- Rear cover of a glass-fronted PV module. It insulates the cells at 1500 V DC and keeps weather out.
- It is bonded at 145 °C to a clear film behind the cells, and ends flush with the glass: 2166 x 1297 mm, corners 2 mm.
- From the module's centre, six copper ribbon ends come out rearward on the crosswise centre line, 9 mm to each side of x = -423, 0 and +423 mm. Each is 8 mm wide along the module's length and 0.35 mm thick. They stand upright when the cover is laid over them.
- Three junction boxes, 110 x 38 mm, long side crosswise, are bonded over these exits, centred on the same three points.
- Silicone holds its rim in the frame.
- Weight: at most 4 kg, or the module becomes too heavy for two installers.
- Yearly need: 500,000. Service: 25 years outdoors, -40 to +85 °C, mostly shaded by the module.

Weight rules out a glass rear: 2.81 m² at 2 mm is 14 kg. White polyester film 0.33 mm thick weighs 2.81 m² x 0.33 mm x 1.39 g/cm³ = 1.3 kg. At 1500 V it sees 1500 / 0.33 = 4.5 kV/mm, which is modest for polyester. Its life in stray sunlight is still to be tested.

Six slots of 12 x 3 mm let the ribbons out. They leave 2 mm at each edge of a ribbon and about 1.3 mm on each face, so a sheet this large can be lowered over all six at once. The slots stay small because each is a hole in the insulation: about 13 mm of bonded box floor still surrounds them at the narrowest.

The slots are punched before lay-up. The sheet starts 10 mm oversize all round and is trimmed to the glass after lamination, so a small error in laying it does not leave the edge bare.

The model, in CadQuery:

```python
"""Backsheet."""

import cadquery as cq

WIDTH, HEIGHT = 1303, 2172
CELL_W = 210
COLUMN_GAP = 1.5
COLUMN_PITCH = CELL_W + COLUMN_GAP
RISER_X = 9  # each ribbon ends this far from the middle of a column gap
BACK_T = 0.33
GLASS_IN = 3
GLASS_R = 2
GLASS_W, GLASS_H = WIDTH - 2 * GLASS_IN, HEIGHT - 2 * GLASS_IN
PASS_L, PASS_W = 12, 3  # slots that let the ribbons out
BOX_PITCH = 2 * COLUMN_PITCH


def ribbon_passes(thickness, boxes=1):
    points = [
        ((i - (boxes - 1) / 2) * BOX_PITCH + x, 0)
        for i in range(boxes)
        for x in (-RISER_X, RISER_X)
    ]
    return cq.Workplane("XY").pushPoints(points).slot2D(PASS_L, PASS_W, 90).extrude(thickness)


thickness = BACK_T

result = (
    cq.Workplane("XY")
    .rect(GLASS_W, GLASS_H)
    .extrude(thickness)
    .edges("|Z")
    .fillet(GLASS_R)
    .cut(ribbon_passes(thickness, 3))
)
```
